This propeller lifts one corner of a palm-sized indoor quadcopter: 0.08 N at 40,000 rpm, turning anticlockwise seen from above, with 0.3 mN m from the motor and 1.0 if it stalls. It goes on a plain 0.8 mm steel shaft whose tip stands 4.5 mm above the motor's face; round the shaft, a fixed collar with a 4.2 mm hole reaches 1.0 mm above that face. Above the collar, the space is clear to a radius of 4 mm, and from 2 mm above the face to a radius of 20 mm, up to a height of 9 mm. Owners replace broken propellers by hand and must not confuse them with the clockwise ones; the arms for this one carry a single raised dot. Blades will hit walls and furniture. We need 400,000 a year.

Blades that hit furniture must be tough as well as stiff, so I mould them in PA6. Two blades of 17 mm radius stay well inside the clear space.

For 0.08 N the air passes the disc at about 6 m/s. At full speed it meets the blade at 8 degrees at 10 mm radius and 5 at the tip. Pitches of 15 and 11 degrees leave 6 to 7 degrees of incidence. Seen from above, the blade is 4.9 mm wide at most, and it thins from 0.8 mm at the root to 0.3 at the tip.

The hub is 3.2 mm across. Its bore has three flats, 0.72 mm across their inscribed circle, which grip the shaft and yield into the room between them. A step 3.5 mm deep stops the shaft's tip, so the hub sits 1.0 mm above the motor. A 0.5 mm vent runs on through the top.

One dot under each blade matches the arm. The mould parts along the twisted blade edges and needs no slides.

The model, in build123d:

```python
"""Anticlockwise propeller. z = 0 is the hub's foot, 1.0 mm above the motor's face, and z points up along the shaft.
Only MOTOR_Z and HUB_Z are heights above the floor on which the quadcopter stands: of the motor's lower end and of the hub's foot."""

import math
from bisect import bisect
from build123d import *

MARK_D = 0.8
MARK_HEIGHT = 0.2
MARK_PITCH = 1.4
BLADE_MARK_AT = 6
MOTOR_LENGTH = 14
MOTOR_Z = 6.8
SHAFT_D, SHAFT_OUT = 0.8, 4.5
HUB_Z, HUB_HEIGHT, HUB_R, HUB_FLAT_R, STEM_R, BLADE_Z = 21.8, 5.2, 1.6, 0.7, 1.45, 3
VENT_D = 0.5
BORE_D, BORE_GRIP, BORE_LEAD_IN = 0.88, 0.08, 0.3
BLADE = [(0.9, 2, 25, 0.8), (4, 3.3, 22, 0.75), (7, 4.4, 18, 0.7), (10, 4.9, 15, 0.7), (13, 4.5, 13, 0.65), (15, 3.5, 12, 0.6), (16.3, 2.2, 11, 0.5), (16.8, 1.3, 11, 0.4), (17, 0.5, 11, 0.3)]
BLADE_EDGE = 0.25
ON_BASE = (Align.CENTER, Align.CENTER, Align.MIN)


def tan(degrees):
    return math.tan(math.radians(degrees))


def spaced(a, b, count):
    return [a + (b - a) * k / (count - 1) for k in range(count)]


def row_at(rows, s):
    """The sizes at station s, on smooth curves through the rows."""
    k = min(max(bisect([r[0] for r in rows], s) - 1, 0), len(rows) - 2)
    before, a, b, after = rows[max(k - 1, 0)], rows[k], rows[k + 1], rows[min(k + 2, len(rows) - 1)]
    step = b[0] - a[0]
    t = (s - a[0]) / step
    sizes = []
    for o, p, q, r in list(zip(before, a, b, after))[1:]:
        leave, arrive = (q - o) / (b[0] - before[0]), (r - p) / (after[0] - a[0])
        sizes.append(p + (q - p) * t * t * (3 - 2 * t) + step * t * (1 - t) * ((1 - t) * leave - t * arrive))
    return sizes


def curve(points):
    return Edge.make_spline(points, parameters=spaced(0, 1, len(points)))


def lines(*points):
    return [Edge.make_line(a, b) for a, b in zip(points, points[1:])]


def mark(point):
    """A dot that stands down from this point of an underside."""
    return Solid.make_cone(MARK_D / 2 + 0.1, MARK_D / 2 - 0.1, 2 * MARK_HEIGHT, Plane(Vector(point) + Vector(0, 0, MARK_HEIGHT), z_dir=(0, 0, -1)))


def mark_steps(hand):
    """One dot for anticlockwise, two for clockwise: a propeller goes on the arm that has as many."""
    return [0] if hand > 0 else [0, MARK_PITCH]


def blade_stations():
    root, tip = BLADE[0][0], BLADE[-1][0]
    return [root + (tip - root) * math.sin(a) for a in spaced(0, math.pi / 2 - 0.12, 14)[:-1]] + [tip]


def blade(hand):
    """Along +x; the leading edge is the higher one. The back is arched and the face nearly flat."""
    sections = []
    for r in blade_stations():
        width, pitch, thickness = row_at(BLADE, r)
        swell = max(thickness - BLADE_EDGE, 0.04)
        back_side, face_side = ([Vector(r, hand * u * width / 2, BLADE_Z + u * width / 2 * tan(pitch) + way * (BLADE_EDGE / 2 + share * swell * (1 - u * u) * (1 + 0.3 * u)))
                                 for u in spaced(-1, 1, 7)] for way, share in ((1, 0.9), (-1, 0.1)))
        sections.append(Wire([curve(back_side), *lines(back_side[-1], face_side[-1]), curve(face_side[::-1]), *lines(face_side[0], back_side[0])]))
    return Solid.make_loft(sections)


def blade_marks(hand):
    return [mark((r, 0, BLADE_Z - BLADE_EDGE / 2 - 0.05)) for r in (BLADE_MARK_AT + step for step in mark_steps(hand))]


def hub_bore():
    """The shaft's end stops on the step to the vent, and so sets the hub clear of the collar. Three flats grip the shaft, and yield into the room between them."""
    with BuildPart() as bore:
        with BuildSketch():
            Circle(BORE_D / 2)
            RegularPolygon((SHAFT_D - BORE_GRIP) / 2, 3, major_radius=False, mode=Mode.INTERSECT)
        extrude(amount=MOTOR_Z + MOTOR_LENGTH + SHAFT_OUT - HUB_Z)
        Cone(SHAFT_D / 2 + BORE_LEAD_IN, SHAFT_D / 2 - BORE_GRIP, BORE_LEAD_IN + BORE_GRIP, align=ON_BASE)
        Cylinder(VENT_D / 2, HUB_HEIGHT, align=ON_BASE)
    return bore.part


hand = 1

pin = hub_bore()
dome_z = HUB_HEIGHT - HUB_R + 0.15
with BuildPart() as part:
    with BuildSketch(Plane.XZ):
        with BuildLine():
            Polyline((HUB_FLAT_R, HUB_HEIGHT), (0, HUB_HEIGHT), (0, 0), (STEM_R, 0), (STEM_R + 0.05, BLADE_Z - 1.3), (HUB_R, BLADE_Z - 0.8), (HUB_R, dome_z))
            TangentArc((HUB_R, dome_z), (HUB_FLAT_R, HUB_HEIGHT), tangent=(0, 1))
        make_face()
    revolve(axis=Axis.Z)
    with PolarLocations(0, 2):
        add(blade(hand))
        add(blade_marks(hand))
    add(pin, mode=Mode.SUBTRACT)

result = part.part
```
